Nine of these separate the sample bins on a rover's carousel. Each stands on a radius between two thin round walls, 206 mm high: the inner one's outside is at 216 mm from the carousel's axis, the outer one's inside at 404.2 mm. All rivets are 3 mm, and their holes all lie 10.6 mm to the left of the radius, seen from the axis with the floor below. The floor has them at 250, 310 and 370 mm from the axis; the inner wall at heights of 50 and 160 mm above the floor, and the outer at 23, 103 and 183 mm. When the rover hits a kerb, a 1 kg sample pushes sideways with about 7 N. The rover is near its mass limit, so grams count; a year's need is nine.

Seven newtons ask for little, so mass decides the thickness. I take 0.8 mm 5052 sheet; at 1.5 mm the nine pieces would weigh about 0.8 kg more.

A plain sheet that thin has no edge to fasten by. I bend out a foot for the floor and a tab for each wall, all to the same side, and these flanges also stiffen three of its four edges. The tabs start 6 mm up, clear of the foot's bend.

The walls are round, so the tabs are not bent square: 91.5° at the outer wall and 87.2° at the inner one make them lie flat against the curve at their rivets. The eight rivet holes are laser-cut with the outline, so the divider finds its own place between floor and walls. Edges are deburred by hand, as samples and fingers touch them.

The model, in CadQuery:

```python
"""Divider."""

import math
import cadquery as cq


def sin(a):
    return math.sin(math.radians(a))


def cos(a):
    return math.cos(math.radians(a))


def tan(a):
    return math.tan(math.radians(a))


RIVET_HOLE = 3.1
RIVET_ROWS = (23, 103, 183)
CAROUSEL_R = 405
CAROUSEL_IN = 216
CAROUSEL_Z = 248
CAROUSEL_TOP = 455
BIN_T = 0.8
BIN_R = 1.5
BIN_TAB = 11
BIN_LAP = 17
BIN_FLOOR_T = 1  # the samples drop on it
BIN_H = CAROUSEL_TOP - CAROUSEL_Z - BIN_FLOOR_T
TAB_GAP = 0.1
TAB_FROM, INNER_ROWS, FOOT_RIVETS = 6, (50, 160), (250, 310, 370)


def setback(angle, t, r):
    """What a bend takes of each flat, measured on its outer face from the sharp corner."""
    return (t + r) * tan(angle / 2)


def rivet_angle(offset, r):
    """Where the tab of an upright web meets a round wall, if the web stands so far beside the axis."""
    return math.degrees(math.asin((offset + BIN_TAB) / r))


DIVIDER_OFFSET = -BIN_T / 2
OUTER_TAB_R = CAROUSEL_R - BIN_T - TAB_GAP


def web_end(offset, r, way, t, bend):
    """Where a web's flat ends, if its tab lies against a round wall that stands outward (way 1) or inward (-1) of it."""
    lean = rivet_angle(offset, r)
    return (r - offset * sin(lean)) / cos(lean) - way * setback(90 + way * lean, t, bend)


def wall_tab(offset, r, way, t, bend, rows):
    """A bend at the web's end and the riveted tab that lies against the round wall."""
    lean, end = rivet_angle(offset, r), web_end(offset, r, way, t, bend)
    angle, height, middle = 90 + way * lean, BIN_H - TAB_FROM, (BIN_H + TAB_FROM) / 2
    axis = offset + t + bend
    corner = (
        cq.Workplane("YZ", origin=(end, 0, 0))
        .moveTo(offset + t / 2, middle)
        .rect(t, height)
        .revolve(angle, (axis, 0), (axis, way))
    )

    # origin on the line of rivets, x along the tab, y up
    plane = cq.Plane(
        origin=(r * cos(lean), r * sin(lean), 0),
        xDir=(-sin(lean), cos(lean), 0),
        normal=(cos(lean), sin(lean), 0),
    )
    root, tip = setback(angle, t, bend) - BIN_TAB / cos(lean), BIN_LAP - BIN_TAB
    tab = (
        cq.Workplane(plane)
        .moveTo((root + tip) / 2, middle)
        .rect(tip - root, height)
        .pushPoints([(0, z) for z in rows])
        .circle(RIVET_HOLE / 2)
        .extrude(-way * t)
        .faces(">Y")
        .edges("not |Z")
        .fillet(3)
    )
    return corner.union(tab)


def level_flange(offset, z, start, end, t, bend, stations, rake):
    """Its outer face lies at height z; it runs from start to end, and is drawn in by the rake at the end."""
    root = offset + t + bend
    corner = (
        cq.Workplane("XY", origin=(0, 0, z + t + bend))
        .moveTo((start + end) / 2, offset + t / 2)
        .rect(end - start, t)
        .revolve(90, (0, root), (1, root))
    )
    flat = (
        cq.Workplane("XY", origin=(0, 0, z))
        .polyline([(start, root), (end, root), (end - rake, offset + BIN_LAP), (start, offset + BIN_LAP)])
        .close()
        .pushPoints([(x, offset + BIN_TAB) for x in stations])
        .circle(RIVET_HOLE / 2)
        .extrude(t)
        .faces(">Y")
        .edges("|Z")
        .fillet(3)
    )
    return corner.union(flat)


offset = DIVIDER_OFFSET

start, end = web_end(offset, CAROUSEL_IN, -1, BIN_T, BIN_R), web_end(offset, OUTER_TAB_R, 1, BIN_T, BIN_R)
foot = BIN_T + BIN_R
wall = (
    cq.Workplane("XY", origin=(start, offset, foot))
    .box(end - start, BIN_T, BIN_H - foot, centered=False)
    .union(wall_tab(offset, OUTER_TAB_R, 1, BIN_T, BIN_R, RIVET_ROWS))
    .union(wall_tab(offset, CAROUSEL_IN, -1, BIN_T, BIN_R, INNER_ROWS))
    .union(level_flange(offset, 0, start + 4, end - 4, BIN_T, BIN_R, FOOT_RIVETS, 2))
)

result = wall
```
